This part carries the motor that turns the robot's base joint, and lets us tension its belt. Take the motor shaft as datum, with u pointing to the reducer's axis, 64.8 mm away. Four posts in the base end in downward-facing M5 threads at u = 33 and -3, v = ±53. The motor hangs below: 80 mm square, 2.9 kg, pilot 70 mm, four plain M5 holes on a 90 mm circle on its diagonals. The belt runs 29 mm above the motor's face and pulls about 210 N at peak. The motor needs 1.5 mm of travel each way along u. Motor, belt and your part go in together from below, through an opening centred on the reducer's axis: 224 mm round, with two flats 160 mm apart, parallel to u. The screws must be reached from below. We need 400 a year.

The job is to hold a motor square to its belt and let it slide 3 mm. A flat plate does that: 5 mm S235, laser-cut and zinc-plated. The centre hole is cut at 68 mm and bored to 70 H7, because the pilot locates the shaft.

The motor's holes are plain, so the plate has the M5 threads, one diameter deep. The four slots for the posts are 5.5 mm wide with 3 mm between end centres, along u. At v = ±53 their screw heads stay almost 9 mm clear of the motor's sides, so a straight key reaches them from below.

The opening sets the outline. A plain 81 x 122 mm rectangle would put its outer corners 121 mm from the reducer's axis, and the opening has a radius of 112. I cut those corners off to a line round the motor screws, which brings the farthest point to 110 mm.

The model, in CadQuery:

```python
"""J1 motor plate."""

import cadquery as cq

PILOT = 70
BOLTS = (90, 4, 5)  # bolt circle, count, thread
THICK = 5
TENSION = 1.5  # travel of a motor plate each way in its slots
SLOTS = [(33, 53), (-3, 53), (-3, -53), (33, -53)]
CHAIN = [(33, 53), (-3, 53), (-32, 32), (-32, -32), (-3, -53), (33, -53)]
CORNER = 8  # radius of the outline round each point of the chain
LEAD = 0.5
CLEAR = 5.5  # clearance for the M5 screws in the slots

circle, count, m = BOLTS

# origin of the plate: on the motor shaft's axis, in the face that lies on the motor
result = (
    cq.Workplane("XY")
    .polyline(CHAIN)
    .close()
    .offset2D(CORNER)
    .extrude(THICK)
    # motor pilot H7
    .faces(">Z")
    .workplane(origin=(0, 0, 0))
    .hole(PILOT)
    # motor
    .polarArray(circle / 2, 45, 360, count)
    .hole(m)
    .pushPoints(SLOTS)
    .slot2D(2 * TENSION + CLEAR, CLEAR)
    .cutThruAll()
    # lead of the motor pilot
    .faces("<Z")
    .edges(cq.selectors.RadiusNthSelector(-1))
    .chamfer(LEAD)
)
```
